This is the top skin of a four-wheel robot, 300 a year, out in drizzle. From the floor midway between the axles (x sideways, y rearward), the frame's top is at z = 358. Two 30 mm wide payload rails at x = ±131 clamp the skin to it with M6 screws at y = ±105 and ±315, and press 80 kg onto it. M3 threads wait at (0, -522), (0, -132), (0, 329), (0, 435), (±97, 435) and (0, 516). A service cover, 225 × 423 mm, lies flush in the skin, centred at y = 100. Under its seam runs a foam gasket, which cover and skin squeeze from 4.5 to 3 mm to keep the rain out. The closed hull below is 324 mm wide and reaches z = 357.5. Nose and tail panels meet the skin at y = -559 and 543, and side skirts at x = ±329.5, z = 316, from y = -152 to 177. The tyres, 324 × 81 mm, stand at x = ±300, y = ±355, rise 25 mm, and in front steer 28 degrees about x = ±240.

The skin must stay flat over frame and hull, then drop to the skirts. I fold it from one piece of 2 mm aluminium 5052, with a crease at x = ±177, outside the 324 mm hull, and a 15 degree fall from there. Outside the rails water runs off sideways, and no welded seam lies over the electronics.

In plan it spans 660 mm at the wings and narrows ahead of and behind them to leave the tyres free. The rails press straight through the sheet onto the frame, so it needs no stiffeners there. Their holes are 7.5 mm for M6 to allow for the welded frame.

The cover's opening is 228 × 426 mm, 1.5 mm clear all round. The M3 holes are countersunk to keep the heads flush. One laser-cut blank with two folds needs no tool of its own.

CAD program (CadQuery, mm):

```python
"""Deck."""

import math
import cadquery as cq

DECK_Z = 360
SHEET = 2
CLEAR = {3: 3.4, 4: 4.5, 5: 5.5, 6: 6.6, 8: 9, 10: 11}  # clearance holes, ISO 273
SINK_D = 6.8  # countersink for ISO 10642 M3
SIDES = (1, -1)  # left, right
DECK_X, SLOPE = 177, 15  # half width of the flat, and the fall beyond it
DECK_FRONT, DECK_FRONT_X, DECK_CORNER_Y, DECK_REAR = -559, 130, -531, 543
EDGE_FRONT = [(209, -540), (219, -469), (227, -400), (237, -312), (243, -240), (250, -220)]  # the deck's edge in plan
WING_X, WING_FRONT, WING_REAR = 330, -153, 178
EDGE_REAR = [(255, 217), (245, 228), (241, 255), (230, 372), (211, DECK_REAR)]
HATCH_X = 114
HATCH_FRONT = -113
HATCH_REAR = 313
DECK_END_Y = (-522, 516)
DECK_SCREWS = [(0, DECK_END_Y[0]), (0, DECK_END_Y[1]), (0, -132), (0, 329), (0, 435), (97, 435), (-97, 435)]
RAIL_X = 131
RAIL_PITCH = 210
RAIL_DECK_HOLE = 7.5
RAIL_SCREW_Y = [(k - 1.5) * RAIL_PITCH for k in range(4)]


def both_sides(half):
    """The corners of one side, and their mirror images across x = 0 on the way back."""
    return [*half, *[(-c[0], *c[1:]) for c in reversed(half) if c[0]]]


def on_arc(r, degrees):
    """A point of the bend's section, at an angle from the vertical."""
    return (r * math.sin(math.radians(degrees)), r * math.cos(math.radians(degrees)))


back = 1  # the nose panel's edge leans under the deck's
fall = math.radians(SLOPE)
corner_y = DECK_CORNER_Y + back
edge = [(EDGE_FRONT[0][0], EDGE_FRONT[0][1] + back), *EDGE_FRONT[1:], (WING_X, WING_FRONT), (WING_X, WING_REAR), *EDGE_REAR]

# the sheet is bent to an inside radius of SHEET; the flats stop short of the crease by the setback
setback = 2 * SHEET * math.tan(fall / 2)
flat_x = DECK_X - setback
flat_y = corner_y + setback * (DECK_FRONT + back - corner_y) / (DECK_X - DECK_FRONT_X)
slope_y = corner_y + setback * math.cos(fall) * (edge[0][1] - corner_y) / (edge[0][0] - DECK_X)

flat = (
    cq.Workplane("XY", origin=(0, 0, DECK_Z))
    .polyline(both_sides([(DECK_FRONT_X, DECK_FRONT + back), (flat_x, flat_y), (flat_x, DECK_REAR)]))
    .close()
    .extrude(-SHEET)
)

slope_plane = cq.Plane(
    origin=(DECK_X, 0, DECK_Z),
    xDir=(math.cos(fall), 0, -math.sin(fall)),
    normal=(math.sin(fall), 0, math.cos(fall)),
)
slope = (
    cq.Workplane(slope_plane)
    .polyline([(setback, DECK_REAR), (setback, slope_y), *[((x - DECK_X) / math.cos(fall), y) for x, y in edge]])
    .close()
    .extrude(-SHEET)
)

bend = (
    cq.Workplane("XZ", origin=(flat_x, DECK_REAR, DECK_Z - 2 * SHEET))
    .moveTo(0, SHEET)
    .lineTo(0, 2 * SHEET)
    .threePointArc(on_arc(2 * SHEET, SLOPE / 2), on_arc(2 * SHEET, SLOPE))
    .lineTo(*on_arc(SHEET, SLOPE))
    .threePointArc(on_arc(SHEET, SLOPE / 2), (0, SHEET))
    .close()
    .extrude(DECK_REAR - max(flat_y, slope_y))
)

side = bend.union(slope)
deck = flat.union(side).union(side.mirror("YZ"))

hatch = (
    cq.Workplane("XY", origin=(0, (HATCH_FRONT + HATCH_REAR) / 2, DECK_Z))
    .box(2 * HATCH_X, HATCH_REAR - HATCH_FRONT, 2 * SHEET)
    .edges("|Z")
    .fillet(4)
)
deck = (
    deck.cut(hatch)
    .faces(">Z")
    .workplane(origin=(0, 0, DECK_Z))
    .pushPoints([(s * RAIL_X, y) for s in SIDES for y in RAIL_SCREW_Y])
    .circle(RAIL_DECK_HOLE / 2)
    .cutBlind(-SHEET)
    .faces(">Z")
    .workplane(origin=(0, 0, DECK_Z))
    .pushPoints(DECK_SCREWS)
    .cskHole(CLEAR[3], SINK_D, 90)
)

result = deck
```
